Two toothed belts, left and right, pull a printer's gantry back and forth. A block at the front of each carries the belt's idler and is drawn forward to tension it. 300 a year, one design for both sides.

Datum: on the flat steel pad, under the idler's axis, on the pad's centre line.

- Pad: two M5 threads, 18 mm in front and 18 mm behind. The screws have 10 mm washers.
- Idler: on a shoulder screw with an M6 thread 11 mm long, 22 mm above the pad. It seats 10 mm from the centre line, on the outer side.
- Take-up: 7 mm, half each way. An M5 screw, 8 mm above the pad, pulls from a fixed bracket whose near face is 50 mm in front. The screw reaches 13 mm beyond that face.
- A buffer stands 35 mm behind.
- Belt pull: two strands at 105 N, 210 N rearward.
- Air: 70 °C.

The block must slide, be clamped and hold an idler at its side, so it becomes a low foot with a post. I mill it from 6061 aluminium and anodise it.

It is 20 mm wide, which puts both side faces 10 mm from the centre line. The M6 thread runs right through the post, so the same block takes the idler on the left or the right.

The foot is 13 mm high. Its two slots, 6 x 13 mm, let M5 screws travel 8 mm for the 7 mm asked. The post is 18 mm thick: at the end of the take-up, a washer comes within 0.5 mm of it.

A nose reaches 46 mm forward and is tapped M5 for the pull screw. It leaves 4 mm to the bracket for the 3.5 mm of forward travel. Behind, 7 mm remain to the buffer.

The belt tries to tip the block over its rear edge. The front screw holds this with 210 x 22 / 46 = 100 N.

CAD program (build123d, mm):

```python
"""Idler block. Drawn forward by its nose, it tensions a Y belt."""

import math
from build123d import *

PAD_T = 10
FRAME_TOP = 1358
BELTS = {3: (0.38, 1.2, 1.28, 1.9, 1.2, 1.3), 5: (0.57, 1.75, 2.16, 3.1, 1.5, 2)}
Y_TEETH = 30
TENSIONER_AXIS = 8
Y_TAKE_UP = 7
Y_DRAW_NOSE = 18
BLOCK_H = 28
END_PLATE_T = 8
PEDESTAL = (20, 56, 42)
IDLER_FOOT, IDLER_POST, IDLER_H, IDLER_SCREWS, IDLER_SLOT_W = 13, 18, 32, 36, 6
RAIL_Z = FRAME_TOP + PAD_T
BEAM_Z = RAIL_Z + BLOCK_H + END_PLATE_T
XP = (1, 0, 0)
XN = (-1, 0, 0)
YP = (0, 1, 0)
UP = (0, 0, 1)
CUT = Mode.SUBTRACT
ON_BASE = (Align.CENTER, Align.CENTER, Align.MIN)


def at(point, way=UP, across=None):
    """The place at a point, with its z axis along way and its x axis along across."""
    return Location(Plane(origin=point, x_dir=across or (YP if way[0] else XP), z_dir=way))


def span(length, middle=0):
    return middle - length / 2, middle + length / 2


def block(xs, ys, zs, mode=Mode.ADD):
    with Locations((sum(xs) / 2, sum(ys) / 2, sum(zs) / 2)):
        Box(abs(xs[1] - xs[0]), abs(ys[1] - ys[0]), abs(zs[1] - zs[0]), mode=mode)


def boss(d, length, points=((0, 0, 0),), way=UP, mode=Mode.ADD):
    with Locations(*[at(p, way) for p in points]):
        Cylinder(d / 2, length, align=ON_BASE, mode=mode)


def drill(d, depth, points=((0, 0, 0),), way=UP):
    boss(d, depth, points, way, CUT)


def prism(sketch, axis, ends, mode=Mode.ADD):
    """Extrudes a sketch along an axis. Its coordinates are (y, z) along X, (x, z) along Y and (x, y) along Z."""
    plane, way = {"X": (Plane.YZ, XP), "Y": (Plane.XZ, YP), "Z": (Plane.XY, UP)}[axis]
    start = Pos(Vector(way) * min(ends)) * plane.location
    extrude([f.moved(start) for f in sketch.faces()], amount=abs(ends[1] - ends[0]), dir=way, mode=mode)


def oblong(w, h, r, centres=((0, 0),)):
    """Rectangles with round corners; with r half the height or width, slots."""
    with BuildSketch() as face:
        with Locations(*centres):
            if 2 * r < min(w, h):
                RectangleRounded(w, h, r)
            else:
                SlotOverall(max(w, h), min(w, h), rotation=0 if w > h else 90)
    return face.sketch


def pulley_radius(teeth, pitch):
    return teeth * pitch / (2 * math.pi) - BELTS[pitch][0]


Y_SHAFT_Z = BEAM_Z - pulley_radius(Y_TEETH, 3)

w, length, _ = PEDESTAL
nose = -length / 2 - Y_DRAW_NOSE
with BuildPart() as p:
    block(span(w), (nose, length / 2), (0, IDLER_FOOT))
    block(span(w), span(IDLER_POST), (0, IDLER_H))
    drill(6, w, [(w / 2, 0, Y_SHAFT_Z - RAIL_Z)], XN)
    drill(5, Y_DRAW_NOSE, [(0, nose, TENSIONER_AXIS)], YP)
    prism(oblong(IDLER_SLOT_W, IDLER_SLOT_W + Y_TAKE_UP, IDLER_SLOT_W / 2, [(0, y) for y in span(IDLER_SCREWS)]), "Z", (0, IDLER_FOOT), CUT)

result = p.part
```
